- Soft skin of a prosthetic fingertip, for pinching against the thumb and holding small things.
- Datum: tip joint pin; x palmward, z tipward, mm.
- Base: a nylon fingertip, to which it bonds for good. The nylon's bare back stands 1.1 above the covered surface; the edge between them runs from about (0.3, -2.4) to (4, 19.7).
- A fixing screw sits under it, on an axis through the datum that leans 20° palmward. Its port in the nylon is 4.1 wide. The 3.8 head and a 1.5 hex key must get in and out past the pad, which should look closed otherwise.
- 400 N on the tip, once.
- Touches skin and food; gets wet.
- 600 a year.

An open hole over the screw would collect dirt just where the finger pinches. The pad has a slit instead, a knife cut 4.1 mm long, that springs back after use until its lips touch. A slit 0.5 mm wide would spring back only to that gap, and let food and water into the port. The cut runs from back to palm in the finger's middle plane, centred on the screw's axis. The knife takes nothing away, so the program's solid doesn't show it. Some water can still seep in.

The slit's rim measures 8.2 mm and the screw head's 11.9 mm, so the silicone stretches by about 46% to let the head pass, still within its reach. On the way in, the lips must be held outward, since the port leaves only 0.15 mm round the head and they are 1.1 mm thick.

The pad is about 1.1 mm thick and ends beside the bare nylon back, with a 0.3 mm seam between them. Six curved grooves, 0.7 mm wide and 0.45 mm deep, cross the palm side and run back up the flanks, which helps with wet and smooth objects.

Room-curing silicone is moulded cold onto the primed nylon, so the bond needs no separate gluing. A plug, level with the covered surface, keeps the screw's port free in the mould. The slit is cut over it after curing, and the plug is pushed out through the slit from inside the nylon, by way of the screw's hole.

The part in build123d (millimetres):

```python
"""Tip pad. The origin is the finger's knuckle pin; the tip joint pin, the brief's datum, lies at x 2.6, z 61.
The slit over the screw is a knife cut, made after curing: it takes nothing away, so the solid doesn't have it."""

import functools
import math
from build123d import *

def out(point, lean, distance):
    """The point that lies so far from another at that lean."""
    return point[0] + distance * math.sin(math.radians(lean)), point[1] + distance * math.cos(math.radians(lean))


def lean_of(a, b):
    return math.degrees(math.atan2(b[0] - a[0], b[1] - a[1]))


PAD_T, BOND, SEAM_W, GROOVE_W, GROOVE_D = 1.1, 0.03, 0.3, 0.7, 0.45
MIDDLE_ROWS = [(26, -7.4, 10, 7.1, 0.2), (29, -9.4, 10.1, 7.2, 0.24), (33, -10.1, 10.2, 7.2, 0.27), (39, -9.6, 10.1, 7.2, 0.29), (45, -8.5, 9.9, 7.2, 0.33), (52, -6.9, 9.4, 7.2, 0.42), (57, -5.6, 9.1, 7, 0.48), (60, -4.2, 8.9, 6.5, 0.5)]
MIDDLE_FULL = (2.8, 3.6)
MIDDLE_SIDE = [(-2.2, 27.3, 2.5), (0.8, 33.5, 12), (5, 40.2, 12), (12, 46.4, 0), (12, 54.6, 0), (4, 57.5, 10), (-1.5, 57.7, 5), (-6, 59.4, 0), (-13, 59.4, 0), (-13, 31, 0), (-6.8, 27.3, 3)]
MIDDLE_SEAM = [(-5.2, 24), (-6.1, 33), (-5, 41), (-2.4, 49), (0.9, 57.3), (3, 62)]
MIDDLE_GROOVES = [((0.6, 51), (3.8, 52.8), (11, 53.6)), ((-1, 47.4), (3, 50), (11, 51.5)), ((-2.6, 42.9), (2.2, 46.6), (11, 49.4)), ((-3.8, 38.1), (1, 42.7), (11, 47.3)), ((-4.3, 33.2), (-1.9, 37), (1.4, 40.2))]
TIP_ROWS = [(57, -4.9, 10.3, 6.7, 0.52), (61, -5, 11.1, 7.2, 0.52), (65.5, -3.9, 12.3, 7.5, 0.48), (71.5, -1.3, 13.8, 7.1, 0.45), (76, 2, 13.1, 5.7, 0.46), (79, 4.5, 11, 3.7, 0.48), (80.3, 6, 9.2, 1.9, 0.5), (80.7, 7.1, 7.9, 0.5, 0.5)]
TIP_FULL = (2.3, 2.6)
TIP_SIDE = [(-8, 63.2, 0), (-2, 58.9, 3), (2.6, 58.4, 5), (17, 64.8, 0), (17, 84, 0), (-8, 84, 0)]
TIP_SEAM = [(2.9, 55), (2.9, 62), (2.6, 66), (2.4, 69), (3.8, 72.5), (5.6, 76.5), (6.5, 80), (6.8, 86)]
TIP_GROOVES = [((4.4, 62.1), (8, 62.3), (14, 65.4)), ((4.4, 64.1), (8.2, 64.1), (14.5, 67.5)), ((4.4, 66.1), (8.3, 66), (15, 69.7)), ((4.4, 68.1), (8.5, 67.9), (15, 71.7)), ((4.9, 70.1), (8.7, 69.9), (15, 73.7)), ((6.3, 72.1), (9.2, 71.9), (15, 75.6))]
SIDES = {"middle": (MIDDLE_SIDE, MIDDLE_SEAM), "tip": (TIP_SIDE, TIP_SEAM)}


def outline(nodes, plane=Plane.XZ):
    """A face bounded by lines and tangent arcs, counter-clockwise through corners and round eyes."""
    wrap = lambda node: node[2] if len(node) > 3 else 0
    lines, edges = [], []
    for a, b in zip(nodes, nodes[1:] + nodes[:1]):
        side = lean_of(a, b) + math.degrees(math.acos((wrap(a) - wrap(b)) / math.dist(a[:2], b[:2])))
        lines.append([Vector(out(a, side, wrap(a))), Vector(out(b, side, wrap(b)))])
    ways = [(b - a).normalized() for a, b in lines]
    for k, node in enumerate(nodes):
        setback = (node[2] - wrap(node)) * math.tan(math.radians(ways[k - 1].get_angle(ways[k])) / 2)
        lines[k - 1][1] -= ways[k - 1] * setback
        lines[k][0] += ways[k] * setback
    for k, node in enumerate(nodes):
        if node[2]:
            edges.append(Edge.make_tangent_arc(lines[k - 1][1], ways[k - 1], lines[k][0]))
        edges.append(Edge.make_line(*lines[k]))
    return plane * Face(Wire(edges))


def even(rows, count):
    """Rows at even steps, on curves that pass through the given ones and never overshoot them."""
    steps = [math.hypot(b[0] - a[0], max(abs(v - u) for u, v in zip(a[1:5], b[1:5]))) for a, b in zip(rows, rows[1:])]
    rates = [[(v - u) / h for u, v in zip(a, b)] for a, b, h in zip(rows, rows[1:], steps)]
    slopes = [rates[0], *([2 * p * q / (p + q) if p * q > 0 else 0 for p, q in zip(a, b)] for a, b in zip(rates, rates[1:])), rates[-1]]
    result = []
    for i in range(count):
        s, k = i * sum(steps) / (count - 1), 0
        while k < len(steps) - 1 and s > steps[k]:
            s, k = s - steps[k], k + 1
        t, h = s / steps[k], steps[k]
        result.append([(1 + 2 * t) * (1 - t) ** 2 * a + t * (1 - t) ** 2 * h * p + t * t * (3 - 2 * t) * b + t * t * (t - 1) * h * q
                       for a, b, p, q in zip(rows[k], rows[k + 1], slopes[k], slopes[k + 1])])
    return result


def inset(rows, wall):
    """The rows of the surface that lies a wall's thickness further in."""
    result = []
    for k, row in enumerate(rows):
        below, above = rows[max(k - 1, 0)], rows[min(k + 1, len(rows) - 1)]
        inward = [way * (above[i] - below[i]) / (above[0] - below[0]) for i, way in zip((1, 2, 3, 4), (1, -1, 1, -1))]
        sink = math.sin(math.atan(sum(inward) / 4))
        sides = [row[i] + way * wall * (math.hypot(1, s) - s * sink) for i, way, s in zip((1, 2, 3, 4), (1, -1, 1, -1), inward)]
        result.append([row[0] - wall * sink, *sides, *row[5:]])
    return result


def oval(count, fullness):
    """Points round a rounded square of half width 1, from the back; the fullness on each side is 2 for a circle."""
    for k in range(count):
        u, v = -math.cos(math.tau * k / count), -math.sin(math.tau * k / count)
        n = fullness(u, v)
        size = (abs(u) ** n + abs(v) ** n) ** (1 / n)
        yield u / size, v / size


def skin(sections):
    return Solid.make_loft([Wire([Edge.make_spline([Vector(p) for p in points], periodic=True, parameters=list(range(len(points) + 1)))]) for points in sections])


@functools.cache
def finger_skin(segment, depth=0):
    """The outer body of the middle or tip segment, or the one that lies so deep in it."""
    rows, fullness = (MIDDLE_ROWS, MIDDLE_FULL) if segment == "middle" else (TIP_ROWS, TIP_FULL)
    rows = inset(even([(z, back, palm, -half, half, share) for z, back, palm, half, share in rows], 14), depth)
    return skin([[(back + (palm - back) * (share + u * (1 - share if u > 0 else share)), v * half, z) for u, v in oval(20, lambda u, v: fullness[u > 0])]
                 for z, back, palm, _, half, share in rows])


def beside_seam(seam, side, shift=0):
    """The side view's part that lies toward the palm (1) or the back (-1) of a seam."""
    points = [Vector(x + shift, 0, z) for x, z in seam]
    far = [Vector(30 * side, 0, points[-1].Z), Vector(30 * side, 0, points[0].Z)]
    return Face(Wire([Edge.make_spline(points), *Wire.make_polygon([points[-1], *far, points[0]], close=False).edges()]))


@functools.cache
def ribbed_skin(segment):
    with BuildPart() as grooves:
        with BuildSketch(Plane.XZ):
            for points in MIDDLE_GROOVES if segment == "middle" else TIP_GROOVES:
                SlotArc(Edge.make_three_point_arc(*points), GROOVE_W)
        extrude(amount=15, both=True)
        add(finger_skin(segment, GROOVE_D), mode=Mode.SUBTRACT)
    return finger_skin(segment) - grooves.part


def pad_side(segment):
    """The part of the side view that a pad covers."""
    side, seam = SIDES[segment]
    return (outline(side) & beside_seam(seam, 1, SEAM_W)).face()


with BuildPart() as pad:
    add(ribbed_skin("tip"))
    extrude(pad_side("tip"), 15, both=True, mode=Mode.INTERSECT)
    add(finger_skin("tip", PAD_T - BOND), mode=Mode.SUBTRACT)

result = pad.part
```
